The insect head of a paper quadcopter needs a level plate that ties its ribs together and carries two eyes and two feelers. It is fitted by hand from the front, and takes knocks there.

Datum: the centre line, and the front face of the cross member behind the head, which the plate meets. All neighbours are 1 mm upright plates.

- Ribs 18 and 4.3 mm each side have plain slots, open to the front, ending 10.5 and 12.8 mm ahead.
- Each eye's centre is 22 mm out and 24.4 mm ahead. Its plane is turned 35° from crosswise, outer end rearward, and its gripping slot runs from the centre to that end.
- Each feeler crosses the point 13 mm out and 24 mm ahead, spreads 9° toward the front, and has a gripping slot that starts 9.5 mm behind that point and runs to its rear end.

3,000 a year, used indoors.

The plate slides rearward onto the ribs, so four slots open at its back edge and end 10.5 and 12.8 mm ahead of it. The ribs' slots are plain, so these narrow to 0.85 mm for the last 1.5 mm and hold the head on.

Eyes and feelers go in last, from the front. Their slots therefore open at the front edge and follow each piece's own angle: 5.3 mm long at 35° for an eye, 9.5 mm long at 9° for a feeler. They stay 1.0 mm wide, because eyes and feelers grip for themselves.

The back edge is straight for about 53 mm and lies along the cross member, which backs the plate in a nose-first knock. A small pointed tab stands beside each eye slot's mouth.

All of this is one flat outline in 1 mm card. A laser cuts the angled slots as easily as straight ones.

The model, in OpenSCAD:

```openscad
// Head plate. Ahead is -y, x = 0 is the centre line, and the front face of the cross member lies at y = -45.5.

$fn = 360;
eps = 0.01;

T = 1.0;  // thickness of the card, here and in all neighbours
SLOT = T;  // guides the board without drag
// in one plate of each crossing the slot's end pinches the other by 0.15
THROAT = 0.85;
THROAT_L = 1.5;
THROAT_RAMP = 0.5;
LEAD_IN = 0.4;  // chamfer at each slot's mouth
CROSS_Y = 45;
INNER_X = 4.3;
OUTER_X = 18;
OUTER_RIB_LAP = -56;
INNER_RIB_LAP = -58.3;
// mouth of its slot in the head plate
ANTENNA_AT = [13, -69.5];
ANTENNA_SPLAY = 9;
ANTENNA_SLOT = 9.5;
// end of its slot in the head plate
EYE_AT = [22, -69.9];
EYE_ANGLE = 35;
EYE_SLOT = 5.3;

function unit(v) = v / norm(v);
function polar(origin, distance, angle) = origin + distance * [cos(angle), sin(angle)];

// Centre of the circle through three points.
function centre(a, b, c) =
    let (u = b - a, v = c - a, d = 2 * (u.x * v.y - u.y * v.x))
    a + [v.y * (u * u) - u.y * (v * v), u.x * (v * v) - v.x * (u * u)] / d;

// Points of the arc about c from a to b, the short way round.
function arc(c, a, b) =
    let (
        r = norm(a - c),
        start = atan2(a.y - c.y, a.x - c.x),
        end = atan2(b.y - c.y, b.x - c.x),
        sweep = (end - start + 540) % 360 - 180,
        n = max(2, ceil(abs(sweep) / 360 * $fn))
    )
    [for (i = [0:n]) polar(c, r, start + sweep * i / n)];

// Corner p, rounded by r, between straight edges from a and to b.
function rounded(a, p, b, r) =
    let (
        u = unit(a - p),
        v = unit(b - p),
        half = acos(u * v) / 2,
        reach = r / tan(half)
    )
    arc(p + unit(u + v) * r / sin(half), p + u * reach, p + v * reach);

// A slot that stops at the point at and opens in the direction toward (degrees), with a lead-in at its mouth and, if it grips, a throat at its end.
module slot(at, toward, length, grips = true) {
    end = grips
        ? [[0, THROAT / 2], [THROAT_L, THROAT / 2], [THROAT_L + THROAT_RAMP, SLOT / 2]]
        : [[0, SLOT / 2]];
    side = concat(end, [
        [length - LEAD_IN, SLOT / 2],
        [length, SLOT / 2 + LEAD_IN],
        [length + 1, SLOT / 2 + LEAD_IN]
    ]);
    translate(at)
        rotate(toward)
            polygon(concat(
                [for (p = side) [p.x, -p.y]],
                [for (i = [len(side) - 1:-1:0]) side[i]]
            ));
}

back = -CROSS_Y - T / 2;
eye_mouth = polar(EYE_AT, -EYE_SLOT, EYE_ANGLE);
tab_tip = polar(eye_mouth, 4, EYE_ANGLE - 90);
tab_root = polar(eye_mouth, -1.8, EYE_ANGLE - 90);
antenna_stop = polar(ANTENNA_AT, ANTENNA_SLOT, 90 + ANTENNA_SPLAY);

// curved side, from the back corner to the waist
BACK_R = 3;
WAIST_R = 2;
waist = [27, -60];
cheek = [27.2, -71.4];
side_c = centre([29.6, back], [29.4, -53.5], waist);
side_r = norm(waist - side_c);

// rounding between the back edge and the curved side
back_y = back - BACK_R;
back_c = [side_c.x + sqrt(pow(side_r - BACK_R, 2) - pow(back_y - side_c.y, 2)), back_y];
side_start = side_c + side_r * unit(back_c - side_c);

// hollow rounding between the curved side and the straight edge below the waist
down = unit(cheek - waist);
out = [-down.y, down.x];
q = waist + WAIST_R * out - side_c;
waist_c = side_c + q
    + down * (sqrt(pow(q * down, 2) - q * q + pow(side_r + WAIST_R, 2)) - q * down);
side_end = side_c + side_r * unit(waist_c - side_c);

// front edge
front_a = [ANTENNA_AT.x - 0.5, -71.2];
front_b = [0, -73];

module half_profile() {
    difference() {
        polygon(concat(
            [[-eps, back]],
            arc(back_c, [back_c.x, back], side_start),
            arc(side_c, side_start, side_end),
            arc(waist_c, side_end, waist_c - WAIST_R * out),
            rounded(waist, cheek, tab_tip, 2),
            rounded(cheek, tab_tip, tab_root, 0.6),
            [tab_root, [15.6, ANTENNA_AT.y], ANTENNA_AT],
            arc(centre(front_a, [6, -72.6], front_b), front_a, front_b),
            [[-eps, front_b.y + eps]]
        ));
        for (rib = [[OUTER_X, OUTER_RIB_LAP], [INNER_X, INNER_RIB_LAP]])
            slot(rib, 90, back - rib.y);
        slot(antenna_stop, ANTENNA_SPLAY - 90, ANTENNA_SLOT + 1, grips = false);
        slot(EYE_AT, EYE_ANGLE + 180, EYE_SLOT, grips = false);
    }
}

// A plate of one board's thickness, about its middle plane.
linear_extrude(T, center = true)
    union() {
        half_profile();
        mirror([1, 0]) half_profile();
    }
```
